Inside a leg joint's drive, the thin steel cup of a strain wave gear bolts to an output hub, and the hub's bearing has to be held on at the same place. Measured from the hub's end face, the bearing's inner ring stands 0.02 mm proud of 0 and spans 50 to 59.6 mm in diameter; the cup's mounting face must lie at 2.0 mm. The cup seats only inside 40 mm diameter, and outside that its thin floor flexes and must touch nothing. Twelve M4 screws of grade 12.9 on a 32 mm circle pass through into the hub, round a 23.99 mm spigot. The housing's bore is 66 mm. Peak torque is 91 N m, in grease. 480 are needed a year.

One flat ring can do both jobs, since the cup's screws also clamp it on the bearing. I turn it from 7075 bar, 58 mm across and 2 mm thick, so it overlaps the bearing's inner ring by 4 mm all round and stays clear of the housing.

The face toward the cup is full height only inside 40 mm. Outside, it drops by 0.4 mm, and the cup's floor can flex freely. The 24 mm bore centres the ring on the spigot. Torque crosses by friction: 91 N m on a 16 mm radius is 5.7 kN, or 475 N a screw. Between greased faces, with a friction of 0.1, that takes 4.75 kN of clamp, and an M4 of grade 12.9 gives about 7 kN, so the twelve 4.5 mm holes can be plain clearance holes drilled in a jig.

CAD program (FreeCAD, mm):

```python
"""Hub ring. Retains the output bearing's inner ring and carries the flexspline, the gear's cup. The hub's end face is at z = 16, and the cup lies toward +z"""

import math
import FreeCAD as App
import Part
from FreeCAD import Vector

BEARING_OUT = 16
SEAL_BORE = 56
PILOT_D = 24
CUP_IN = 18


def circle_of(radius, count, start=0):
    return [(radius * math.cos(a), radius * math.sin(a)) for a in (math.radians(start + 360 * k / count) for k in range(count))]


CUP_BOLTS = circle_of(16, 12, 15)  # M4, as the big-bore flexspline of the CSD-25 has them
CLEAR = {2.5: 2.7, 3: 3.4, 4: 4.5, 5: 5.5, 6: 6.6, 8: 9, 10: 11, 12: 13}
Z = Vector(0, 0, 1)


def turned(profile):
    """Revolves (diameter, height) corners about the z axis."""
    corners = [Vector(d / 2, 0, z) for d, z in profile]
    section = Part.Face(Part.makePolygon(corners + corners[:1]))
    return section.revolve(Vector(0, 0, 0), Z, 360)


def drilled(shape, d, mouths, way, depth):
    return shape.cut([Part.makeCylinder(d / 2, depth, mouth, way) for mouth in mouths])


def level(points, z):
    return [Vector(x, y, z) for x, y in points]


HUB_RING_PROFILE = [(PILOT_D, BEARING_OUT), (SEAL_BORE + 2, BEARING_OUT), (SEAL_BORE + 2, CUP_IN - 0.4), (41, CUP_IN - 0.4), (40, CUP_IN), (PILOT_D, CUP_IN)]

washer = turned(HUB_RING_PROFILE)
washer = drilled(washer, CLEAR[4], level(CUP_BOLTS, BEARING_OUT), Z, CUP_IN - BEARING_OUT)

result = washer
Part.show(result)
```
